Four nested compression springs balance a robot's arm. They push on this disc, which pulls a rod. Positions count forward from the rear end face of the rod.

- Rod: 60 mm diameter, pulled forward by the arm. Four M12 threads lie on a 34 mm circle in its end.
- Springs, outside and inside diameter: 310/266, 260/222, 216/184 and 178/152 mm. Their seats lie at −2, +2, +6 and +10 mm. Each must be kept central.
- Greatest spring forces: 8.0, 6.2, 4.5 and 2.9 kN.
- The tube round it has a 318 mm bore. The end plate comes to −26 mm and has a 130 mm opening in its middle.
- For service, four M10 screws on a 164 mm circle press on the rear face.
- Stroke 248 mm, many times an hour, inside the closed tube.
- Quantity: 1,500 a year.

The disc takes 21.6 kN at its outer parts and passes it to a 60 mm rod in the middle, so bending grows inward. It is therefore 12 mm thick at the rim and 36 mm round the rod.

The front is a stair of four seats, each 4 mm higher than the last. Every riser stands 1.5 mm inside the bore of its spring and centres it. A socket 14 mm deep centres the rod. Four M12 screws pass through the 22 mm floor and carry the pull, 5.4 kN each.

The rear face is flat to 90 mm radius, so the service screws press squarely on it, and then slopes toward the rim. It ends at −22 mm, 4 mm short of the end plate. The rim is 304 mm across and clears the tube by 7 mm.

Ductile iron is sand-cast near to shape, then turned and drilled. Turning it from solid bar would waste much metal.

CAD program (OpenSCAD, mm):

```openscad
// Piston.

$fn = 240;

LEAD = 0.8;  // lead-in chamfer of seats and spigots
CLEARANCE = 13.5;  // M12
ROD_D = 60;
// from the rod's rear end
PISTON_REAR = -22;
PISTON_RIM = -14;
PISTON_SEAT = -2;
SPRINGS = [[310, 22], [260, 19], [216, 16], [178, 13]];  // outside, wire
SPRING_STEP = 4;  // each spring sits one step further forward, which centres it at both ends
PISTON_STEPS = [
    for (k = [0 : len(SPRINGS) - 1], up = [0, 1])
        [SPRINGS[k][0] / 2 - SPRINGS[k][1] - 1.5, PISTON_SEAT + (k + up) * SPRING_STEP]
];
PISTON_FRONT = PISTON_SEAT + len(SPRINGS) * SPRING_STEP;
PISTON_R = 152;
SEAT_CHAMFER = 1;
SCREW_R = 17;
SCREW_COUNT = 4;
eps = 0.01;

module piston_body() {
    rotate_extrude()
        polygon(concat(
            [
                [0, PISTON_REAR],
                [90, PISTON_REAR],
                [PISTON_R, PISTON_RIM],
                [PISTON_R, PISTON_SEAT - SEAT_CHAMFER],
                [PISTON_R - SEAT_CHAMFER, PISTON_SEAT]
            ],
            PISTON_STEPS,
            [
                [ROD_D / 2 + LEAD, PISTON_FRONT],
                [ROD_D / 2, PISTON_FRONT - LEAD],
                [ROD_D / 2, 0],
                [0, 0]
            ]
        ));
}

module screw_holes() {
    for (k = [0 : SCREW_COUNT - 1])
        rotate([0, 0, 360 * k / SCREW_COUNT])
            translate([SCREW_R, 0, PISTON_REAR - eps])
                cylinder(h = -PISTON_REAR + 2 * eps, d = CLEARANCE);
}

difference() {
    piston_body();
    screw_holes();
}
```
